Each wheel of a 50 kg rover is held upright by two short upper links. A link has a rod end at each side, and your part joins the two.

The rod ends have right-hand M8 studs. Measured from the centre of the eye, the thread starts at 17 mm and the stud ends at 34 mm. Each stud carries a thin nut, 4 mm thick and 13 mm across flats, that locks against your part.

The links are set to 74 mm between eye centres. For wheel alignment they must lock anywhere from 72 to 80 mm. The worst load is 1 kN along the link, push or pull, when a wheel lands hard while sliding sideways. Sand and dust are everywhere. Sixteen a year.

The length follows from the shortest setting. With both nuts run up to the start of the thread, each takes 17 + 4 = 21 mm from its eye, which leaves 72 − 42 = 30 mm for the sleeve.

At 74 mm each stud reaches 12 mm into it and the tips stay 6 mm apart. At 80 mm there is still 9 mm of thread engaged.

I turn it from 6061-T6 bar, 15 mm in diameter, with one M8 thread right through. That diameter matches the nut across its corners. A 1 mm chamfer at each end leaves a 13 mm face for the nut to lock on. The ring section is 126 mm², so 1 kN gives 8 MPa.

As both threads have the same hand, the length is set by turning one rod end, half a turn or 0.6 mm at a time.

The model, in build123d:

```python
"""Link sleeve."""

from build123d import *

UPPER_L = 74
ROD_THREAD_AT = 17
JAM_NUT_T = 4
SLEEVE_D, SLEEVE_AT = 15, ROD_THREAD_AT + 1 + JAM_NUT_T  # the link can be locked from 72 to 80 long
SLEEVE_L = UPPER_L - 2 * SLEEVE_AT
X, Y, Z = Vector(1, 0, 0), Vector(0, 1, 0), Vector(0, 0, 1)
ON_BASE, HANGING = (Align.CENTER, Align.CENTER, Align.MIN), (Align.CENTER, Align.CENTER, Align.MAX)
CUT = Mode.SUBTRACT


def at(origin, z=Z, x=None):
    """A place whose z axis looks along z."""
    return Plane(origin, x_dir=x if x is not None else (Y if abs(Vector(z).X) > 0.9 else X), z_dir=z).location


def holes(points, normal, d, depth, lead_in=0):
    """Holes into a face that looks along normal."""
    with Locations(*[at(p, normal) for p in points]):
        Cylinder(d / 2, depth, align=HANGING, mode=CUT)
        if lead_in:
            Cone(d / 2, d / 2 + lead_in, lead_in, align=HANGING, mode=CUT)


with BuildPart() as sleeve:
    Cylinder(SLEEVE_D / 2, SLEEVE_L, align=ON_BASE)
    chamfer(sleeve.edges().filter_by(GeomType.CIRCLE), 1)
    holes([(0, 0, SLEEVE_L)], Z, 8, SLEEVE_L)

result = sleeve.part
```
